The backrest of an outdoor armchair has six upright slats, and this rail holds their lower ends between the two side legs. The legs' inner faces are 368 mm apart. The slats are 45 × 12 mm in section and stand 59 mm apart, centre to centre, on an arc of 1,162 mm radius. At mid-span the arc lies 17 mm behind the leg line; it curves forward towards the legs. The leg line lies in the plane through the centres of the leg tops, which leans back 15° with the slats; at the rail's height the legs' own centres are about 10 mm behind it.

A sitter leaning back puts about 200 N on the rail. Each leg offers a flat inner face for the joint, and the rail may reach up to 60 mm below the slats' visible ends: the brackets of the folded-up seat come to about 65 mm below them. Rain reaches every face. Yearly need: 2,000.

The rail follows the slats' arc, so each slat enters square to the curve and the wood in front of and behind it stays even. It is routed from beech, 28 mm thick and 56 mm high. At 200 N in the middle of 368 mm, bending is 18 N m, only about 2.5 MPa; the joints set the height.

The slats drop into housings 17.5 mm deep. Each end takes two 10 mm dowels, one above the other, in holes 21 mm deep. The outer slats overlap those holes in plan, so the upper hole is placed below the housings, with about 3 mm of wood between, and the lower one keeps 5 mm to the underside. The dowels sit 4 mm behind the leg line, which centres them in the curved rail over their depth. The long edges are eased 2 mm.

The model, in CadQuery:

```python
"""Back rail."""

from math import degrees, sqrt
import cadquery as cq

LEFT, RIGHT = 1, -1
SIDES = (LEFT, RIGHT)
BOARD = 28  # thickness of this rail and of the legs
EASE = 2
ROUND = 3
FIT = 0.2  # glue room in a mortise
HOUSING = 17.5
BAR_DOWEL_L = 40
BAR_DOWEL_HOLE = 10.1
BAR_DOWEL_PITCH = 20
BAR_DOWEL_DEPTH = BAR_DOWEL_L / 2 + 1
SEAT_REAR_W = 364
SLAT_T = 12
SEAT_GAP = 2
LEG_INSIDE = SEAT_REAR_W / 2 + SEAT_GAP
LEG_Y = LEG_INSIDE + BOARD / 2
BACK_BOW = 17  # at the middle, behind the leg tops
BACK_R = (LEG_Y**2 + BACK_BOW**2) / (2 * BACK_BOW)
BACK_RAIL_H = 56
BACK_SLAT_W, BACK_SLAT_PITCH, BACK_SLATS = 45, 59, 6
BACK_JOINT_X, BACK_JOINT_DROP = 4, 36  # its dowels lie behind the plane of the leg tops and below the slats


def back_slat_mortises():
    step = degrees(BACK_SLAT_PITCH / BACK_R)
    return (
        cq.Workplane("XY", origin=(BACK_BOW - BACK_R, 0, 0))
        .polarArray(BACK_R, -(BACK_SLATS - 1) / 2 * step, step, BACK_SLATS, fill=False)
        .rect(SLAT_T + FIT, BACK_SLAT_W + FIT)
        .extrude(-HOUSING)
        .edges("|Z")
        .fillet(ROUND + FIT / 2)
    )


def bow_outline(thickness, half):
    """Plan of a bowed back rail."""
    outer_x, inner_x = [
        BACK_BOW - BACK_R + sqrt(r**2 - half**2)
        for r in (BACK_R + thickness / 2, BACK_R - thickness / 2)
    ]
    return (
        cq.Workplane("XY")
        .moveTo(inner_x, -half)
        .lineTo(outer_x, -half)
        .threePointArc((BACK_BOW + thickness / 2, 0), (outer_x, half))
        .lineTo(inner_x, half)
        .threePointArc((BACK_BOW - thickness / 2, 0), (inner_x, -half))
        .close()
    )


def back_rail_dowels(side):
    return (
        cq.Workplane("XZ", origin=(BACK_JOINT_X, side * LEG_INSIDE, -BACK_JOINT_DROP))
        .pushPoints([(0, way * BAR_DOWEL_PITCH / 2) for way in (-1, 1)])
        .circle(BAR_DOWEL_HOLE / 2)
        .extrude(side * BAR_DOWEL_DEPTH)
    )


rail = bow_outline(BOARD, LEG_INSIDE).extrude(-BACK_RAIL_H).edges("%CIRCLE").fillet(EASE)
rail = rail.cut(back_slat_mortises())
for side in SIDES:
    rail = rail.cut(back_rail_dowels(side))

result = rail
```
